- Job: gather two steam pipes from a toy boiler into one connection that can be undone.
- Datum: the centre of the sealing face. The axis runs to the rear.
- At the face: a hollow M5 × 0.5 bolt enters by 5 mm and pulls the part against a fibre washer, 5 × 7.5 × 1 mm. Steam leaves through the bolt's open tip.
- At the rear: two brass pipes, 2.5 mm outside and 1.5 inside, arrive parallel to the axis, 1.7 mm to each side of it. They are joined for good and can be cut to suit.
- Room: pin heads stand 8 mm from the axis on both sides.
- Steam at up to 1.8 bar and 130 °C; water test at 4 bar.
- Needed: 300 a year.

One short round bar can do this, with a tapped hole from the front and two pipe sockets from the rear that break into it. C360 brass cuts cleanly, takes silver braze and doesn't rust in steam.

The diameter is 8 mm, so the whole 7.5 mm washer has a face to seal on. The thread is 6.5 mm deep for a bolt that enters 5, so the bolt clamps the washer before it runs out of thread. The tapping drill goes on to 8.5 mm.

Each pipe socket is 2.6 mm wide and 4 mm deep, which makes the part 12.5 mm long. The sockets end where the drilled hole ends, and their overlap is the steam passage. Between them 0.8 mm of brass remains, and 1 mm outside them. With walls that thin, the sockets are drilled in a jig.

The model, in FreeCAD:

```python
"""Steam union. Both pipes are brazed into its rear end; the hollow bolt draws it against the fibre washer."""

import FreeCAD as App
import Part
from FreeCAD import Vector

SIDES = (-1, 1)  # the right side mirrors the left
PITCH = {2: 0.4, 2.5: 0.45, 3: 0.5, 5: 0.5, 6: 0.75}
SOLDER = 0.1
PIPE_D = 2.5
PIPE_LOW_Y = 1.7
PIPE_SUNK = 4
UNION_THREAD = 5
UNION_D = 8
UNION_L = 12.5
UNION_TAP_L = 6.5
UNION_DRILL_L = 8.5


def rod(d, length):
    return Part.makeCylinder(d / 2, length)


def drill(d, depth):
    tip = Part.makeCone(d / 2, 0, 0.3 * d, Vector(0, 0, depth))
    return rod(d, depth).fuse(tip)


result = (
    rod(UNION_D, UNION_L)
    .cut(drill(UNION_THREAD - PITCH[UNION_THREAD], UNION_DRILL_L))
    .cut(rod(UNION_THREAD, UNION_TAP_L))
)
for s in SIDES:
    bit = drill(PIPE_D + SOLDER, PIPE_SUNK).rotated(Vector(0, 0, 0), Vector(1, 0, 0), 180)
    result = result.cut(bit.translated(Vector(s * PIPE_LOW_Y, 0, UNION_L)))

Part.show(result)
```
